A suction cup pulls a glass bottle of 39 mm diameter against this block with 11 N, and the block must keep the bottle from tilting while a robot swings it over and lays it flat. It stands on a flat plate with two 3.6 mm holes, 13 mm either side of the cup's axis and 7 mm toward the bottle's foot; the bottle's axis lies 46 mm above that plate, its straight side ends 8 mm past the cup's axis toward the neck, the cup is 20 mm across, and screw heads begin 22 mm from the axis on the neck's side. Needed: 18,000 a year, for dry indoor use beside people.

The block needs a smooth hollow that won't scratch glass, and little strength. ABS, injection moulded, gives both at 18,000 a year.

The foot is 42 x 31 mm and the block 32 mm high. Its top is hollowed to a 19.5 mm radius about the bottle's axis, so the bottle rests 26.5 mm above the plate and is held over nearly 90° of its girth. Along the bottle, the hollow bears for about 23 mm, from the lower edge to where the straight side ends, less the cup's mouth.

The block is a shell with 2 mm walls, also under the hollow, and open at the foot. That avoids sink marks, and the mould parts there. Sides have 1° of draft. The cup's mouth is 22 mm across, 1 mm clear all round, and widens toward the foot so that the core draws.

Two bosses stand over the plate's holes. Their pilots taper from 2.3 to 1.9 mm over 13 mm, for 2.9 mm tapping screws from behind. Solid above the pilots, the bosses would be about 6 mm thick against walls of 2 mm, and would leave sink marks in the hollow where the bottle rests. So each boss is also cored from the hollow's side, by a pin that tapers from 3 to 2.7 mm and ends 15 mm above the foot. That leaves walls of about 1.6 mm, and 2 mm over the pilot; the bottle bears round the two holes. Coring the pilots deeper from the foot would take pins some 14 times as long as they are thick, which the melt would bend.

The part in CadQuery (millimetres):

```python
"""Nest."""

import math
import cadquery as cq


def tan(degrees):
    return math.tan(math.radians(degrees))


CARRIER_THICK = 5
SHEET = 3
CUP_PLATE = -CARRIER_THICK - SHEET
NEST_WIDE, NEST_HIGH, NEST_DEEP, NEST_WALL, NEST_SCREWS, NEST_MOUTH = 42, 31, 32, 2, (13, 7), 11
NEST_BOSS = 2.8
NEST_PILOT = 2.3
NEST_PILOT_DEEP = 13
NEST_CORE, NEST_CORE_FROM = (2.7, 3), 15  # the bosses are cored from the hollow too, against sink marks: diameters at floor and top; height of the floor
BOTTLE_RADIUS = 19.5
BOTTLE_Z = -54
NEST_HOLES = [(side * NEST_SCREWS[0], NEST_SCREWS[1]) for side in (-1, 1)]


def nest_skin(wall=0):
    """A block that stands on the cup plate, hollowed to the bottle's side; with a wall, the room in it."""
    outline = (
        cq.Sketch()
        .rect(NEST_WIDE - 2 * wall, NEST_HIGH - 2 * wall)
        .vertices()
        .fillet(3 - wall)
    )
    bottle = (
        cq.Workplane("XZ", origin=(0, 0, CUP_PLATE - BOTTLE_Z))
        .circle(BOTTLE_RADIUS + wall)
        .extrude(NEST_HIGH, both=True)
    )
    return cq.Workplane().placeSketch(outline).extrude(NEST_DEEP - wall, taper=1).cut(bottle)


def screw_cones(bottom, top, height, z=0):
    """A cone at each screw, by its radii at bottom and top."""
    cone = cq.Solid.makeCone(bottom, top, height)
    return (
        cq.Workplane(origin=(0, 0, z))
        .pushPoints(NEST_HOLES)
        .eachpoint(lambda loc: cone.moved(loc), True)
    )


def make_nest():
    bosses = nest_skin(NEST_WALL / 2).intersect(
        screw_cones(NEST_BOSS, NEST_BOSS + NEST_DEEP * tan(0.6), NEST_DEEP)
    )
    mouth = cq.Solid.makeCone(NEST_MOUTH + NEST_DEEP * tan(1), NEST_MOUTH, NEST_DEEP)
    return (
        nest_skin()
        .cut(nest_skin(NEST_WALL))
        .union(bosses)
        .cut(cq.Workplane(obj=mouth))
        .cut(screw_cones(NEST_PILOT / 2, NEST_PILOT / 2 - 0.2, NEST_PILOT_DEEP))
        .cut(screw_cones(NEST_CORE[0] / 2, NEST_CORE[1] / 2, NEST_DEEP - NEST_CORE_FROM, NEST_CORE_FROM))
    )


result = make_nest()
```
